An upright plate carries one track drive of a tracked carrier. Take the sprocket axis as datum, x forward and z up. The plate joins a post's front face at x -128, a deck rail's underside at z 215, and a front rail with its rear face at x 77 and underside at z 175. A bearing housing enters from outside with a 72 mm spigot and four M8 screws on a 92 mm circle, at 0 and 90 degrees. The gearbox hangs inside on four M10 bolts on a 150 mm circle, at 45 degrees. A tie bar to the opposite plate ends at (86, 57) with an M10 thread. Two 30 mm guard lugs, 10 thick, have their outer faces centred at (117, 156), upright, and (91, -23), leaning 18 degrees; their screw tips need room. An aerial lead crosses at (0, 173). The track pulls rearward with up to 3.4 kN, 93 mm outside the plate's middle. The yearly need is 200.

The overhung pull twists the plate out of its plane with 3.4 kN x 93 mm = 316 N m. I choose 10 mm S235. The weakest upright section runs through the bore, the window and two screw holes, with 118 mm left: 118 x 10² / 6 = 1967 mm3, so 161 MPa even if the tie bar and the front rail gave no help.

The outline is laser-cut to meet post and rails edge to edge for welding, with a step around the front rail. Its front edge has two seats that match the lugs' angles, each with a notch 12 wide and 10 deep for the screw's tip.

The 72 mm bore is finished by machining, since it places the bearing. Both edges of the bore have a 0.5 mm chamfer. The same plate serves both sides of the carrier, so with only one edge chamfered, that edge would face the gearbox on the left one and the housing would enter over a sharp one. The M8 holes are tapped in the plate; gearbox and tie bar get 11 mm clearance holes. A window of 140 x 84 with 20 mm corners passes the aerial lead and saves weight where no bolt sits.

The part in build123d (millimetres):

```python
"""Drive plate, drawn flat: origin on the sprocket axis, x forward, y up (the brief's z), z through the thickness, toward the carrier's right."""

from math import cos, radians, sin
from build123d import *

ASTERN = (-1, 0, 0)
LEFT = (0, 1, 0)
CLEAR = {3: 3.4, 4: 4.5, 5: 5.5, 6: 6.6, 8: 9, 10: 11, 12: 12.5, 16: 17}
DECK_L = 1265
DECK_Z = 470
TUBE_W = 40
TUBE_H = 80
UNDER_DECK = DECK_Z - TUBE_W
POST_W = 50
POST_X = (406, 995)
SPROCKET_X = 1148
AXIS_Z = 215
DRIVE_PLATE_T = 10
DRIVE_PLATE_LOW = 140
HOUSING_SPIGOT_D = 72
HOUSING_SCREW_R = 46
GEARBOX_BOLT_R = 75
STAY_AT = (86, 57)
GUARD_T, GUARD_FACETS, GUARD_BENDS = 2.5, (84, 75, 74, 66), (10, 8, 15)
FRONT_GUARD_Z = 392
GUARD_BOLT_Y = 222
GUARD_BOLTS = ((0, 21), (2, 43))
LUG = 30
LUG_T = 10


def R(size):
    return fillet, size


def outline(*corners):
    """A sketch through corners (u, v); a third entry R(..) rounds that corner."""
    points = [c[:2] for c in corners]
    clockwise = sum(a[0] * b[1] - a[1] * b[0] for a, b in zip(points, points[1:] + points[:1])) < 0
    with BuildSketch() as sketch:
        Polygon(*(points[::-1] if clockwise else points), align=None)
        for u, v, (feature, size) in (c for c in corners if len(c) == 3):
            feature(sketch.vertices().sort_by_distance((u, v, 0))[0], size)
    return sketch.sketch


def pad(sketch, plane, depth, mode=Mode.ADD):
    extrude(plane * sketch, depth, dir=plane.z_dir, mode=mode)


def pins(points, d, z0, z1, plane=Plane.XY, mode=Mode.ADD):
    with BuildSketch() as sketch:
        with Locations(*points):
            Circle(d / 2)
    pad(sketch.sketch, plane.offset(z0), z1 - z0, mode)


def holes(points, d, z0, z1, plane=Plane.XY):
    pins(points, d, z0, z1, plane, Mode.SUBTRACT)


def blocks(points, length, width, z0, z1, radius=0, plane=Plane.XY, mode=Mode.ADD):
    with BuildSketch() as sketch:
        with Locations(*points):
            RectangleRounded(length, width, radius) if radius else Rectangle(length, width)
    pad(sketch.sketch, plane.offset(z0), z1 - z0, mode)


def circle_of(radius, count, start=0):
    return [(radius * cos(radians(start + 360 * k / count)), radius * sin(radians(start + 360 * k / count))) for k in range(count)]


MIDDLE = [(0, 0)]


def past_bend(plane, reach, angle, t):
    """Sheet lies from 0 to t above a plane and runs along its y. Gives the plane that follows a bend at y = reach, of inside radius t."""
    pivot = 2 * t if angle > 0 else -t
    return Plane(plane.location * Pos(0, reach, pivot) * Rot(angle, 0, 0) * Pos(0, 0, -pivot))


FRONT_GUARD_AT = Pos(DECK_L, 0, FRONT_GUARD_Z) * Rot(0, 0, 180)
GUARD_PLANES = [Plane((0, 0, 0), x_dir=LEFT, z_dir=ASTERN)]
for _length, _angle in zip(GUARD_FACETS, GUARD_BENDS):
    GUARD_PLANES.append(past_bend(GUARD_PLANES[-1], _length, -_angle, GUARD_T))


def on_guard(guard, bolt, side, rise):
    """The place of a guard's bolt, so far out from the sheet's inner face."""
    facet, row = GUARD_BOLTS[bolt]
    return guard * GUARD_PLANES[facet].location * Pos(side * GUARD_BOLT_Y, row, rise)


def lug_seat(guard, bolt, x, z):
    """The edge of a side plate under a guard lug, downward, with a notch for the bolt's tip; from the plate's origin at x, z."""
    steps = [(-LUG / 2 - 2, 0), (-6, 0), (-6, -10), (6, -10), (6, 0), (LUG / 2 + 2, 0)]
    points = [(on_guard(guard, bolt, 0, -LUG_T) * Pos(0, along, depth)).position for along, depth in steps]
    return [(p.X - x, p.Z - z) for p in points]


HOUSING_SCREWS = circle_of(HOUSING_SCREW_R, 4)
GEARBOX_BOLTS = circle_of(GEARBOX_BOLT_R, 4, 45)

rear, step = POST_X[1] + POST_W / 2 - SPROCKET_X, DECK_L - TUBE_W - SPROCKET_X
top, shoulder, low = UNDER_DECK - AXIS_Z, DECK_Z - TUBE_H - AXIS_Z, DRIVE_PLATE_LOW - AXIS_Z
upper, lower = (lug_seat(FRONT_GUARD_AT, bolt, SPROCKET_X, AXIS_Z) for bolt in (0, 1))
front = upper[0][0]
with BuildPart() as plate:
    pad(outline((rear, low, R(5)), (rear, top), (step, top), (step, shoulder), (front, shoulder), *upper[1:], (front - 1, STAY_AT[1]), *lower, (56, low)), Plane.XY, DRIVE_PLATE_T)
    blocks([(-22, 140)], 140, 84, 0, DRIVE_PLATE_T, 20, mode=Mode.SUBTRACT)
    holes(MIDDLE, HOUSING_SPIGOT_D, 0, DRIVE_PLATE_T)
    chamfer(plate.edges().filter_by(GeomType.CIRCLE).filter_by(lambda e: abs(e.radius - HOUSING_SPIGOT_D / 2) < 0.01), 0.5)  # both edges: the housing enters from either face
    holes(HOUSING_SCREWS, 8, 0, DRIVE_PLATE_T)
    holes([*GEARBOX_BOLTS, STAY_AT], CLEAR[10], 0, DRIVE_PLATE_T)

result = plate.part
```
